- Two slides run on one beam, their back faces in one plane. This flag, on one slide, trips an inductive switch on the other before they meet.
- Datum: the first of two M4 threads in the carrying slide's back. The second is 16 mm nearer the other slide; the slide's edge is 38 mm away.
- The switch looks down, its face 10 mm below the threads. It is 18 mm wide, stands against the other slide's back and senses steel at up to 5 mm.
- When the buffers touch, the switch's middle is 59 mm from the first thread. It must come on at least 120 mm earlier, and stay on.
- The beam's face is 28 mm behind the slides' backs.
- Accelerations to 28 m/s² along the beam.
- 300 a year.

The flag must reach 59 + 120 = 179 mm past the first screw. At 200 mm overall it reaches 192 mm, which gives 133 mm of warning.

An inductive switch wants steel, so this is a laser-cut angle of 3 mm S235, zinc plated. The upright leg, 22 mm high, takes the screws but is only 32 mm long. Beyond it, leg and bend are cut away. What remains is a flat blade from 7 to 18 mm off the back plane: it passes 7 mm behind the other slide and 10 mm clear of the beam.

The blade's top lies 2 mm under the switch. Its free 168 mm sag by only 0.05 mm under their own weight, so it needs no stiffening fold, and the slides' acceleration runs along the blade, not across it.

The screws' play is what can spoil the gap. With 0.5 mm in each 4.5 mm hole and the holes 16 mm apart, the tip can swing 184 × 0.5 / 16 = 5.8 mm up or down: into the switch, or out of its range. So the blade must be set square to the slide's edge, to within 1 mm at its tip, as the screws are tightened. This is done before the slide goes on the beam, which then hides them.

CAD program (CadQuery, mm):

```python
"""Near flag. Reaches out from the carrying slide, under the switch on the other.

The result's origin lies in the slides' back plane, level with the blade's underside, at the flag's near end: the first screw is at y = -8, z = 15. The flag runs toward -y; the beam lies toward -x.
"""

import cadquery as cq

CLEAR = {3: 3.4, 4: 4.5, 5: 5.5, 6: 6.6, 8: 9, 10: 11, 12: 13.5, 16: 17.5}
THICK = 3

NEAR_FLAG_SIZE = (200, 18, 22)
NEAR_FLAG_SCREWS, NEAR_FLAG_FOOT = [(-8, 15), (-24, 15)], 32

length, width, height = NEAR_FLAG_SIZE

# The section of the folded sheet. The bend's inner radius is the thickness.
near = (
    cq.Workplane("XZ")
    .moveTo(-width, 0)
    .lineTo(-2 * THICK, 0)
    .tangentArcPoint((0, 2 * THICK), relative=False)
    .lineTo(0, height)
    .lineTo(-THICK, height)
    .lineTo(-THICK, 2 * THICK)
    .tangentArcPoint((-2 * THICK, THICK), relative=False)
    .lineTo(-width, THICK)
    .close()
    .extrude(length)
)

# Beyond the foot, only the blade remains.
near = near.cut(
    cq.Workplane("XY", origin=(-2 * THICK - 1, -length, 0))
    .box(2 * THICK + 1, length - NEAR_FLAG_FOOT, height, centered=False)
)

screws = (
    cq.Workplane("YZ")
    .pushPoints(NEAR_FLAG_SCREWS)
    .circle(CLEAR[4] / 2)
    .extrude(-THICK)
)

result = near.cut(screws)
```
